This gear drives an actuator's screw through a ball clutch and must turn freely on the clutch hub when the clutch slips. Take the hub's flange face as datum: the flange is 46 mm across, and above it rises a ground seat of 24.96 mm. Six 6 mm balls rest in pockets in the flange, 19 mm from the axis, with centres 2.06 mm above the datum; they rise 0.94 mm when slipping. A flat washer, 42 mm across, presses on them from above. The driving pinion has 29 teeth of module 1, lies 44 mm away and spans -3 to +12 mm. The gear carries 3.5 Nm at about 360 rpm, in grease. Make 6,000 a year.

Centres of 44 mm at module 1 give 88 teeth in all, so this gear has 59. The tooth force is only 3.5 / 0.0295 = 119 N, well within sintered steel. Spur teeth, ball holes and recesses all lie along the pressing direction, so one die forms them; the bore is ground after hardening.

The rim is 9 mm wide and the web 4.5 mm thick, recessed 2.25 mm from both sides. The web rests on the flange, and the balls stand 0.56 mm above it, so the washer presses on the balls and not on the gear. Web, balls and tooth force lie in nearly the same plane, which keeps the gear from tipping.

The recesses are 49 mm across at the faces, to clear the 46 mm flange and the 42 mm washer. Ball holes of 6.2 mm let the balls rise freely. The bore is 25 mm, for a running fit of 0.04 mm.

The part in CadQuery (millimetres):

```python
"""Output gear; z = 0 is its lower face, 2.25 mm below the hub's flange face."""

from math import acos, cos, pi, radians, sin, tan
import cadquery as cq

M2 = 1
Z4 = 59
BACKLASH = 0.06
GEAR_W, GEAR_WEB, GEAR_RECESS = 9, 4.5, 49
GEAR_STEP = (GEAR_W - GEAR_WEB) / 2  # web and balls lie in the plane of the tooth load, so that it can't tip the gear
HUB_D = 25
BALL_R = 19
BALLS = 6
BALL_HOLE = 6.2


def gear_outline(module, teeth):
    """20 degree involute teeth, the first on +x."""
    pitch, angle = module * teeth / 2, radians(20)
    base, root, tip = pitch * cos(angle), pitch - 1.25 * module, pitch + module

    def flank(r, side, tooth):
        roll = acos(base / r)
        half = (pi * module / 2 - BACKLASH) / (2 * pitch) + tan(angle) - angle - tan(roll) + roll
        a = 2 * pi * tooth / teeth + side * half
        return r * cos(a), r * sin(a)

    outline = cq.Workplane("XY").moveTo(*flank(root, -1, 0))
    for k in range(teeth):
        if k:
            outline = outline.lineTo(*flank(root, -1, k))
        outline = (
            outline.threePointArc(flank(pitch, -1, k), flank(tip, -1, k))
            .lineTo(*flank(tip, 1, k))
            .threePointArc(flank(pitch, 1, k), flank(root, 1, k))
        )
    return outline.close()


recess = (
    cq.Workplane("XY")
    .circle(GEAR_RECESS / 2)
    .extrude(GEAR_STEP, taper=10)
    .faces(">Z")
    .edges()
    .fillet(0.6)
)

gear = (
    gear_outline(M2, Z4)
    .extrude(GEAR_W)
    .cut(recess)
    .cut(recess.mirror("XY").translate((0, 0, GEAR_W)))
    .faces(">Z")
    .workplane(origin=(0, 0, 0))
    .hole(HUB_D)
    .polarArray(BALL_R, 0, 360, BALLS)
    .hole(BALL_HOLE)
)

result = gear
```
